- Holds the control plate of a laboratory instrument flush in its sloped front panel, from behind.
- All positions are from the control plate's centre.
- Front panel: steel sheet 1.52 mm thick with an opening of 225 x 120.5 mm; the frame lies against its back.
- Control plate: 224 x 119.5 mm, 1.52 mm thick, with four M3 screws at x ±107, y ±54. They are driven from the front, and nobody can hold a nut behind.
- Must pass through: a screen body with its clamps, x -41 to 84 and y ±50; three switch nuts, 28 mm over corners, at x -76.5, y 0 and ±30.5; an earth stud with an 8 mm washer at x -98, y -15.
- Free area behind the panel: 276 x 140 mm.
- Load: about 0.6 kg of controls, and finger pressure.
- Quantity: 300 a year.

If the control plate sat on the front panel it would stand 1.52 mm proud. A frame behind the opening sets it back by exactly the panel's thickness, so both faces are level.

The frame is a flat laser-cut piece of 1.52 mm steel DC01, which spot-welds to the panel and is powder-coated with it. Its outline of 252 x 137.5 mm overlaps the panel by 13.5 mm at the sides and 8.5 mm above and below. A 5 mm spot in this sheet needs its centre about 6 mm from the edges, so the welds go down the sides only; the strips above and below are too narrow for them. Between the sides, a press of 10 N in the middle bends the frame's 13 mm strips and the plate's 17 mm strips above and below the screen by about 0.6 mm.

The window is 214 x 111.5 mm. It supports the plate on a border 5 mm wide at the sides and 4 mm above and below, and clears the screen's clamps by 5.7 mm.

A square-cornered window would run through the four screw positions. Its corners are therefore cut off by 12 mm, which leaves 5 mm of metal between the window and each 4.2 mm hole. The holes take M3 clinch nuts, so the screws need no spanner behind.

The part in FreeCAD (millimetres):

```python
"""Control frame."""

import FreeCAD as App
import Part
from FreeCAD import Vector


def on_corners(width, depth, x=0, y=0):
    return [(x + i * width / 2, y + j * depth / 2) for j in (-1, 1) for i in (-1, 1)]


CLINCH_HOLE = {3: 4.2, 4: 5.4, 5: 6.4}
SHEET = 1.52
PANEL_SCREWS = on_corners(214, 108)
FRAME_W, FRAME_H, FRAME_R, WINDOW_W, WINDOW_H, WINDOW_CORNER = 252, 137.5, 3, 214, 111.5, 12

# Spot-welded behind the front panel, so that the control plate lies flush
frame = Part.makeBox(FRAME_W, FRAME_H, SHEET, Vector(-FRAME_W / 2, -FRAME_H / 2, -SHEET))
corners = [e for e in frame.Edges if abs(e.Length - SHEET) < 1e-6]
frame = frame.makeFillet(FRAME_R, corners)

holes = [Part.makeCylinder(CLINCH_HOLE[3] / 2, SHEET, Vector(x, y, -SHEET)) for x, y in PANEL_SCREWS]

w, h, c = WINDOW_W / 2, WINDOW_H / 2, WINDOW_CORNER
outline = [
    (-w + c, -h), (w - c, -h), (w, -h + c), (w, h - c),
    (w - c, h), (-w + c, h), (-w, h - c), (-w, -h + c),
]
points = [Vector(x, y, -SHEET) for x, y in outline]
window = Part.Face(Part.makePolygon(points + points[:1])).extrude(Vector(0, 0, SHEET))

result = frame.cut(holes + [window])
Part.show(result)
```
